Each arm of a carton clamp is pulled shut by a hydraulic cylinder, and this part anchors the barrel's end. Two 8 mm cheeks stand on the clamp's back plate with their inner faces 50 mm apart, one on either side of the cylinder's axis; the back plate lies 75 behind that axis. The barrel is 60 across. Its M20 stud pulls through a ball seat, 36 across with a 23.2 bore, and needs room to tilt a little. An 8 mm pin beside the stud, 24 toward the back plate, keeps the barrel from rolling. The pull is 19 kN at every grip and 22 kN at most. Yearly number: 60.

The cheeks are strong in their own plane, so the anchor only has to bridge the 50 mm between them. I make it a block of 25 mm S355, laser cut 50 x 105 and welded to both cheeks. It runs from the back plate to 30 past the axis, level with the barrel's outside.

The stud's hole is 24, which gives M20 2 mm all round to tilt and still supports the ball seat. The pin gets a 10 mm hole, which is drilled, as it is too small for the laser in 25 mm plate. It leaves the pin 1 mm all round, half of what the stud has, so the pin touches first and limits the tilt to about 1 degree. That still lets the cylinder's far end stand 10 mm out of line.

As a simple beam the bridge sees 22.1 kN x 50 / 4 = 276 N m. Counting only the 60 mm of width round the stud, less both holes, 26 x 25²/6 = 2,708 mm³ remain. That gives 102 MPa, which leaves a margin for a load that repeats with every carton.

The part in CadQuery (millimetres):

```python
"""Cylinder lug. A bridge between two cheeks. The barrel's stud floats in it, and the small hole takes the barrel's anti-roll pin."""

import cadquery as cq

PLATE = 20
GRIP_D = 60
CLAMP_X = 1545
CLAMP_FRONT = CLAMP_X + PLATE
GUIDE_X = 1640
ROLL_PIN = (-24, 0)
LUG_T = 25
LUG_W = 50
LUG_HOLE = 24

x0, x1 = CLAMP_FRONT - GUIDE_X, GRIP_D / 2

result = (
    cq.Workplane("XY")
    .center((x0 + x1) / 2, 0)
    .rect(x1 - x0, LUG_W)
    .extrude(LUG_T)
    .cut(cq.Workplane("XY").circle(LUG_HOLE / 2).extrude(LUG_T))
    .cut(cq.Workplane("XY").pushPoints([ROLL_PIN]).circle(10 / 2).extrude(LUG_T))
)
```
